The lower leg is held to an exoskeleton by a rigid half-cuff, which you are to design. Two a year.

It bolts to a flat collar face with four M4 screws, 18 mm apart across the leg and 24 mm apart along it. Call the middle of that pattern the datum. The face is 32 mm wide and 45 mm high, centred on the datum, and a plastic bracket props the cuff's outside on both sides of it, over 31 mm of height. The cuff's own middle should lie 11 mm higher.

Inside it is a glued foam liner. From the middle, the liner's outside runs 16 mm flat each way, turns 90 degrees at a 43 mm radius and goes on straight. The liner is 120 mm high.

Each free edge carries a strap anchor for 50 mm webbing. Anchors need M4 threads 10 mm in from the edge and 30 mm apart, centred on the cuff's height. The leg presses sideways on the cuff with up to 121 N, 45 mm from the bolted face. Patients see this part, and sweat reaches it.

A curved sheet follows the liner with little mass, and at two a year laser cutting and rolling need no tool. I choose 5052-H32, which rolls well and resists sweat, 3 mm thick and anodised blue.

- The inside repeats the liner's form: 32 mm flat, two quarter turns of 43 mm radius, then 24 mm of straight side to carry the anchors.
- The height is 94 mm, so the foam stands out above and below and the leg doesn't meet an edge. The corners are rounded to 4 mm.
- The bending moment at the bolted face is 121 × 0.045 = 5.4 N m. The collar holds only 45 mm of the cuff's height, and two screw holes leave 36 mm of that. If this strip carries it all, a 2 mm sheet would see 5,400 / (36 × 2² / 6) = 225 MPa, above this alloy's yield of 193 MPa. The bracket props even less of the height, so I don't count on it. So the sheet is 3 mm thick, which gives 5,400 / (36 × 3² / 6) = 100 MPa, about half of the yield.
- Sheet of 3 mm is still too thin for a strong M4 thread, so the anchors' four holes are 5.4 mm, for clinch nuts. Through the 4 mm anchors and this sheet, M4 × 8 screws would catch only 2 mm of the nuts' thread, so they must be M4 × 10.

CAD program (build123d, mm):

```python
"""Shank shell. z is up and y points toward the leg; the origin lies 11 mm above the brief's datum and 36 mm behind the bolted face."""

from collections import namedtuple
from math import hypot, radians, sin
from build123d import *

CLEAR = {2: 2.2, 3: 3.4, 4: 4.5, 5: 5.5}
COLLAR = [(14, -28), (32, -11), (32, 13), (16, 36)]  # front half of the outline
CUFF_SCREWS = (18, 24)
SHANK_CUFF_Z = 268
Band = namedtuple("Band", "x y heading steps thick width")


def walk(band):
    """Point and heading at the start of a band, and at the middle and end of each step."""
    at, heading = Vector(band.x, band.y), band.heading
    stations = [(at, heading)]
    for step in band.steps:
        for _ in range(2):
            turn, chord = 0, 0
            if isinstance(step, tuple):
                turn = step[0] / 2
                chord = 2 * (step[1] + band.thick * (turn < 0)) * sin(radians(abs(turn) / 2))
            at = at + Vector(chord or step / 2, 0).rotate(Axis.Z, heading + turn / 2)
            heading += turn
            stations.append((at, heading))
    return stations


def symmetric(y, heading, half, thick, width, other=None):
    """The band that runs both ways from (0, y) by the steps of one half; its first half may have other steps."""
    other = other or half
    end, way = walk(Band(0, y, heading, other, thick, width))[-1]
    return Band(-end.X, end.Y, -way, [*other[:0:-1], 2 * half[0], *half[1:]], thick, width)


SHELL_T = 3  # 2 could yield at the collar
CLINCH_HOLE = 5.4
CUFF_FLAT, CUFF_Y = COLLAR[-1][0], COLLAR[-1][1] + SHELL_T
SHIN_R = 43
SHIN_FLAT = 24
SHANK_CORNER = 4
SHANK_SHELL = symmetric(CUFF_Y, 0, [CUFF_FLAT, (90, SHIN_R), SHIN_FLAT], SHELL_T, 94)
SHANK_SHELL_Z = 279
SHANK_ANCHOR_SCREWS = ((-10, 15), (-10, -15))


def facing(origin, way):
    """A place on a face whose outward normal is way."""
    return Plane(origin, z_dir=way).location


def half_section(points):
    """The face through (diameter, z) corners, to be revolved about z."""
    return Face(Wire.make_polygon([(d / 2, 0, z) for d, z in points]))


def bored(places, steps):
    """Cuts a hole of (diameter, depth) steps below each place."""
    with Locations(*places):
        add(Solid.revolve(half_section([(0, 0), *((d, -z) for d, z in steps), *[(0, -steps[-1][1])] * (steps[-1][0] > 0)]), 360, Axis.Z), mode=Mode.SUBTRACT)


def drilled(places, d, depth):
    bored(places, [(d, 0), (d, depth)])


def band_section(band):
    left = [at for at, _ in walk(band)]
    right = [at + Vector(0, -band.thick).rotate(Axis.Z, heading) for at, heading in walk(band)]
    edges = [Edge.make_line(left[0], right[0]), Edge.make_line(left[-1], right[-1])]
    for side in (left, right):
        for k, step in enumerate(band.steps):
            a, b, c = side[2 * k:2 * k + 3]
            edges.append(Edge.make_three_point_arc(a, b, c) if isinstance(step, tuple) else Edge.make_line(a, c))
    face = Face(Wire.combine(edges)[0])
    return face if face.normal_at().Z > 0 else -face


def rolled(band, corner=0):
    """Extrudes a band to both sides of z = 0, and rounds its four corners."""
    body = extrude(band_section(band), band.width / 2, both=True)
    if corner:
        ends = [walk(band)[k][0] for k in (0, -1)]
        fillet([e for e in body.edges() if abs(e.length - band.thick) < 0.01
                and min(hypot(e.center().X - p.X, e.center().Y - p.Y) for p in ends) < band.thick], corner)


def shell_edges(shell):
    """Places on the outside of a shell at its front and rear edges, x pointing off the edge."""
    at, heading = walk(shell)[-1]
    along, out = Vector(1, 0).rotate(Axis.Z, heading), Vector(0, -1).rotate(Axis.Z, heading)
    at += out * shell.thick
    return [Plane((s * at.X, at.Y, 0), (s * along.X, along.Y, 0), (s * out.X, out.Y, 0)).location for s in (1, -1)]


CUFF_TAPS = [facing((x * CUFF_SCREWS[0] / 2, CUFF_Y - SHELL_T, z * CUFF_SCREWS[1] / 2), (0, 1, 0)) for x in (-1, 1) for z in (-1, 1)]
CUFF_HOLES = [p * Pos(0, 0, SHELL_T) for p in CUFF_TAPS]
SHANK_ANCHORS = shell_edges(SHANK_SHELL)
SHANK_ANCHOR_HOLES = [p * Pos(*s) for p in SHANK_ANCHORS for s in SHANK_ANCHOR_SCREWS]

with BuildPart() as shell:
    rolled(SHANK_SHELL, SHANK_CORNER)
    drilled([Pos(0, 0, SHANK_CUFF_Z - SHANK_SHELL_Z) * p for p in CUFF_HOLES], CLEAR[4], SHELL_T)
    drilled(SHANK_ANCHOR_HOLES, CLINCH_HOLE, SHELL_T)

result = shell.part
```
